A satellite antenna, a flat-bottomed dome of 56 mm diameter and 30 g, has to sit level on the rear hatch of a drone. The hatch isn't level. At the antenna's place on the middle line it falls toward the tail by about 1 in 10, and it drops 2.2 mm at 27 mm to either side.

Design what goes between them. The antenna's cable leaves from the middle of its underside and goes through a 6 mm hole in the hatch. The antenna is taped on and may have to be replaced.

It sits in rain, sun and a 30 m/s airstream, with no load worth counting. Keep the antenna within 10 mm of the hatch. 60 aircraft a year carry one each.

One face must be flat and level and the other must follow a surface curved both ways. At 60 a year that is a printed part, in PA12; milling the curved face would cost more than the part is worth.

It is a disc of 54 mm, 1 mm inside the dome's edge all round, so the dome overhangs it and rain drips clear. The top is about 4 mm above the hatch in the middle. That is just enough for the slope: about 1 mm of material is left at the front edge, where the hatch is highest, and nearly 7 mm at the rear.

The underside copies the hatch with 0.1 mm for glue. A 6 mm hole in the middle carries on the one in the hatch, so the cable is never in the open. The base is bonded on for good and painted black.

CAD program (CadQuery, mm):

```python
"""Dome base, drawn in its place on the aircraft: x = 0 is the middle line, y runs aft from the nose and z up. The antenna's place is y = 1690, and the flat top is z = 657."""

import math
import cadquery as cq

BOND = 0.1
DRAFT = 1.5  # degrees, where a moulding meets its parting
HULL = [(0, 4, 472, 467, 463, 20), (4, 21, 485, 467, 452, 20), (15, 43, 501, 467, 438, 20), (35, 67, 520, 467, 421, 20),
        (60, 90, 538, 467, 405, 20), (100, 116, 561, 467, 388, 19), (150, 139, 584, 467, 376, 18), (220, 161, 610, 467, 367, 15),
        (300, 178, 633, 467, 363, 12), (500, 201, 674, 469, 359, 5), (800, 211, 702, 473, 357, 0), (1100, 206, 702, 477, 354, 0),
        (1400, 190, 682, 480, 351, 0), (1700, 167, 652, 483, 350, 0), (2000, 139, 622, 486, 358, 0), (2300, 111, 597, 488, 377, 0),
        (2590, 88, 578, 490, 402, 0)]
HULL_FULL = (0.58, 0.72)  # fullness of the section above and below the chine; 0.55 is an ellipse
SILL, REAR_SILL = 545, 560
MAIN_OPENING = [(130, 650), (272, SILL), (1050, SILL), (1075, 730)]  # y, z
REAR_OPENING = [(1570, 690), (1660, REAR_SILL), (2160, REAR_SILL), (2150, 586), (1900, 650)]
LEAD_HOLE = 6
DOME_Y, DOME = 1690, (56, 6, 11)  # the satellite antenna, on the rear hatch: diameter, height of its rim and of its cap


def cos(degrees):
    return math.cos(math.radians(degrees))


def tan(degrees):
    return math.tan(math.radians(degrees))


def faired(rows, x):
    """The row at x, on curves that pass through the given rows and never overshoot them."""
    k = min(max(sum(r[0] <= x for r in rows) - 1, 0), len(rows) - 2)
    step = rows[k + 1][0] - rows[k][0]
    t, out = (x - rows[k][0]) / step, []
    for i in range(1, len(rows[0])):
        rates = [(rows[j + 1][i] - rows[j][i]) / (rows[j + 1][0] - rows[j][0]) for j in (max(k - 1, 0), k, min(k + 1, len(rows) - 2))]
        p, q = (2 * a * b / (a + b) * step if a * b > 0 else 0 for a, b in zip(rates, rates[1:]))
        out.append((1 + 2 * t) * (1 - t) ** 2 * rows[k][i] + t * (1 - t) ** 2 * p + t * t * (3 - 2 * t) * rows[k + 1][i] + t * t * (t - 1) * q)
    return out


def steepness(rows, x):
    """For each column, how much thicker a wall is across the section than square to the surface."""
    return [math.hypot(1, b - a) for a, b in zip(faired(rows, x - 0.5), faired(rows, x + 0.5))]


def steps(a, b, count):
    return [a + (b - a) * k / count for k in range(count + 1)]


def solve(f, lo, hi):
    """Where f changes its sign between lo and hi."""
    rising = f(hi) > f(lo)
    for _ in range(30):
        mid = (lo + hi) / 2
        lo, hi = (lo, mid) if (f(mid) > 0) == rising else (mid, hi)
    return lo


def bezier(poles, t):
    return tuple(sum(w * p[i] for w, p in zip(((1 - t) ** 3, 3 * t * (1 - t) ** 2, 3 * t * t * (1 - t), t ** 3), poles)) for i in (0, 1))


def hull_poles(y, wall=0):
    """Poles (x, z) of the fuselage's upper and lower quarter at y, from the parting to the chine, a wall's thickness inside the skin."""
    (w, top, chine, belly, lean), slant = faired(HULL, y), steepness(HULL, y)
    w, top, belly = w - wall * slant[0] / cos(lean), top - wall * slant[1], belly + wall * slant[3]
    start = -0.5 * bool(wall)
    return [[(start, z), (full * w, z - math.copysign(full * w * tan(DRAFT), z - chine)),
             (w - min(full * abs(z - chine), 0.5 * w) * tan(lean), chine + full * (z - chine)), (w, chine)] for z, full in zip((top, belly), HULL_FULL)]


def hull_z(x, y, below=False, wall=0):
    """Height of the fuselage's back or belly."""
    poles = hull_poles(y, wall)[below]
    return bezier(poles, solve(lambda t: bezier(poles, t)[0] - abs(x), 0, 1))[1]


DOME_Z = round(hull_z(0, DOME_Y)) + 4


def hatch_form(rear, wall=0):
    """A hatch before trimming, or the room under it: the fuselage's back in one smooth piece."""
    corners = REAR_OPENING if rear else MAIN_OPENING
    low = corners[1][1] - 6 - wall

    def section(y):
        poles = hull_poles(y, wall)[0]
        half = [bezier(poles, t) for t in steps(0, solve(lambda t: bezier(poles, t)[1] - low, 0, 1), 15)[1::2]]
        points = [cq.Vector(-x, y, z) for x, z in half[::-1]] + [cq.Vector(x, y, z) for x, z in half]
        return cq.Wire.assembleEdges([cq.Edge.makeSpline(points, parameters=[float(k) for k in range(16)]),
                                      cq.Edge.makeLine(points[-1], points[0])])
    start, end = (1575, 2185) if rear else (170, 1100)
    return cq.Solid.makeLoft([section(y) for y in steps(start - wall, end + wall, 16)])


result = (
    cq.Workplane("XY", origin=(0, DOME_Y, DOME_Z))
    .circle(DOME[0] / 2 - 1)
    .circle(LEAD_HOLE / 2)
    .extrude(-12)
    .cut(cq.Workplane(obj=hatch_form(True)).translate((0, 0, BOND)))
)
```
